Between a robot's forearm and the gearbox that rolls it sits one ring. Take the gearbox's output face as zero, forward positive. The output is 206 mm across and may be gripped over 3 mm; it has twelve M12 threads on 176 mm, a round 10 mm clocking hole on that circle, and a grease outlet at 68 mm radius. The forearm's face lies at 21 mm, with a 220 mm pilot bore 5 mm deep, twelve M10 screws of class 12.9 on 272 mm and a 10 mm dowel hole at 136 mm radius. Behind that face the forearm is open to 206 mm. Windows in its sides, from 126 mm beyond the face, give reach to the ring's front. Seen from the front, and anticlockwise from the grease outlet, the M12 threads are evenly spaced from 15 degrees and the clocking hole lies at -30; the forearm's dowel hole lies at 0, and its screws at 20, 45 and 70 degrees in each quarter, between its ribs. The fixed gear housing ends 6 mm behind zero, facing the ring's rim. A 6 mm hole in the housing's outside, at 90 degrees and 56 mm behind zero, takes one pin of a zeroing gauge; the other pin needs a like hole in the ring, 65 mm further forward. A cable sleeve of 62 mm bore has a collar 82 mm across and 8 mm thick, sealed to the gearbox by a 3.5 mm O-ring. The joint bends with 3,900 N m at rest and twists with up to 3,950 N m. 300 a year.

Two bolt circles must share 21 mm of length, so the outer screws thread straight into the ring. That asks for steel: C45, turned from a forged ring, with both circles drilled in a jig.

The back overlaps the output by 3 mm as its pilot. This makes the rim 24 mm thick where the M10 threads run through. The front spigot is 4 mm high. The M12 heads stand on it, 194 mm across in all, and clear the forearm's bore by 6 mm.

At a cautious 40 kN each and a friction of 0.12, twelve M10 hold 12 × 0.12 × 40 × 0.136 = 7.8 kN m, twice the peak twist. Bending adds about 4 × 3,900 / (12 × 0.272) = 4.8 kN to the worst screw.

The sleeve's recess is 10.8 mm deep, which squeezes the O-ring to 2.8 mm. A diamond pin clocks the round hole without fighting the pilot. A plug at 68 mm radius lets old grease out. The grease crosses from gearbox to ring outside the sleeve's O-ring, and between bare faces it would creep to the sleeve and the screws. So a closed bead of anaerobic liquid gasket, 26 mm across, is laid round the outlet on the ring's back just before the ring is screwed on. That keeps it 7 mm from the outlet's edge. It is cleaned off and renewed whenever the ring comes off.

The model, in FreeCAD:

```python
"""Forearm adapter."""

import math
import FreeCAD as App
import Part
from FreeCAD import Vector

FOREARM = 1220
WRIST_MODULE = 802  # from the forearm's root to axis 5
LEAD = 0.8  # lead-in of pilots and seats
PILOT = 3  # depth of a pilot recess
WIDE_PLAY = 0.15
CLEARANCE = {12: 13.5}
X, Y, Z = Vector(1, 0, 0), Vector(0, 1, 0), Vector(0, 0, 1)


def polar(r, angle, z=0):
    return Vector(r * math.cos(math.radians(angle)), r * math.sin(math.radians(angle)), z)


def circle_of(pcd, count, start=0):
    return [polar(pcd / 2, start + 360 * k / count) for k in range(count)]


def spun(points):
    """A half section (r, z), revolved about z."""
    corners = [Vector(r, 0, z) for r, z in points]
    return Part.Face(Part.makePolygon(corners + corners[:1])).revolve(Vector(0, 0, 0), Z, 360)


def stepped(outside, inside):
    """The half section of a turned piece from its outer and inner (d, z) points, both listed upward."""
    return [(d / 2, z) for d, z in [*outside, *reversed(inside)]]


def span(d, z0, z1, low=0, high=0):
    """(d, z) points of one diameter; low and high chamfer its ends, a negative chamfer opens a bore."""
    return [*([(d - 2 * low, z0)] if low else []), (d, z0 + abs(low)), (d, z1 - abs(high)), *([(d - 2 * high, z1)] if high else [])]


POINT = 0.3  # a drill's point, as a part of its diameter


def through(spots, d, z0, z1):
    return [Part.makeCylinder(d / 2, z1 - z0 + 2, spot + Z * (z0 - 1)) for spot in spots]


def reamed(at, out, d, depth):
    """A blind hole with a lead-in; out points away from the metal."""
    r = d / 2
    hole = spun([(0, -depth - POINT * d), (r, -depth), (r, -LEAD), (r + LEAD + 0.5, 0.5), (0, 0.5)])
    hole.Placement = App.Placement(at, App.Rotation(Z, out))
    return hole


DOWEL_D, DOWEL_SET = 10, 14


def dowel_seat(at, out):
    """The dowel is pressed in here."""
    return reamed(at, out, DOWEL_D, DOWEL_SET + 1)


def zero_mark(at, out):
    """One of two holes across a joint: the zeroing gauge's two pins enter them only when the axis stands at 0"""
    return reamed(at, out, 6, 7)


# reducer 4
OUTPUT_D = 206
OUTPUT_M, OUTPUT_COUNT, OUTPUT_PCD, OUTPUT_START = 12, 12, 176, 15
GREASE = 68  # the radius of the passage through it
OUTPUT_SPOTS = circle_of(OUTPUT_PCD, OUTPUT_COUNT, OUTPUT_START)
# Between the first two screws
OUTPUT_DOWEL = polar(OUTPUT_PCD / 2, -(OUTPUT_START + 180 / OUTPUT_COUNT))

PLUG_D = 12  # thread of a grease plug, DIN 908
SQUEEZED = 0.8  # what a seal keeps of its thickness
SLEEVE_D, SLEEVE_BORE = 70, 62
COLLAR_WIDER, COLLAR_THICK, SLEEVE_CORD = 12, 8, 3.5
SLEEVE_SEAT = COLLAR_THICK + SQUEEZED * SLEEVE_CORD
COLLAR_D = SLEEVE_D + COLLAR_WIDER

ELBOW_FRONT = 234
GEAR_LENGTH = 157
ROOT_D = 298
ROOT_PILOT = 220
ROOT_PCD = 272
ROOT_M = 10
ROOT_ANGLES = [90 * k + angle for k in range(4) for angle in (20, 45, 70)]  # three screws between two ribs
ROOT_SPOTS = [polar(ROOT_PCD / 2, angle) for angle in ROOT_ANGLES]

# drawn on the output of reducer 4
ADAPTER_FACE = FOREARM - WRIST_MODULE - ELBOW_FRONT - (GEAR_LENGTH + 6)
ADAPTER_TOP = ADAPTER_FACE + PILOT + 1
ADAPTER_PLUG = X * GREASE  # lets the old grease out; it is reached through the forearm's window. At the back, a bead of liquid gasket goes round this hole

adapter = spun(stepped(
    [*span(ROOT_D, -PILOT, ADAPTER_FACE, 1, 1), *span(ROOT_PILOT - WIDE_PLAY, ADAPTER_FACE, ADAPTER_TOP, high=LEAD)],
    [*span(OUTPUT_D, -PILOT, 0, low=-LEAD), *span(COLLAR_D, 0, SLEEVE_SEAT, low=-LEAD), *span(SLEEVE_BORE, SLEEVE_SEAT, ADAPTER_TOP, high=-2)]))

adapter = adapter.cut([
    *through(OUTPUT_SPOTS, CLEARANCE[OUTPUT_M], 0, ADAPTER_TOP),
    *through(ROOT_SPOTS, ROOT_M, -PILOT, ADAPTER_FACE),
    dowel_seat(OUTPUT_DOWEL, -Z),
    dowel_seat(Vector(ROOT_PCD / 2, 0, ADAPTER_FACE), Z),
    *through([ADAPTER_PLUG], PLUG_D, 0, ADAPTER_TOP),
    zero_mark(Vector(0, ROOT_D / 2, 9), Y)])

result = adapter
Part.show(result)
```
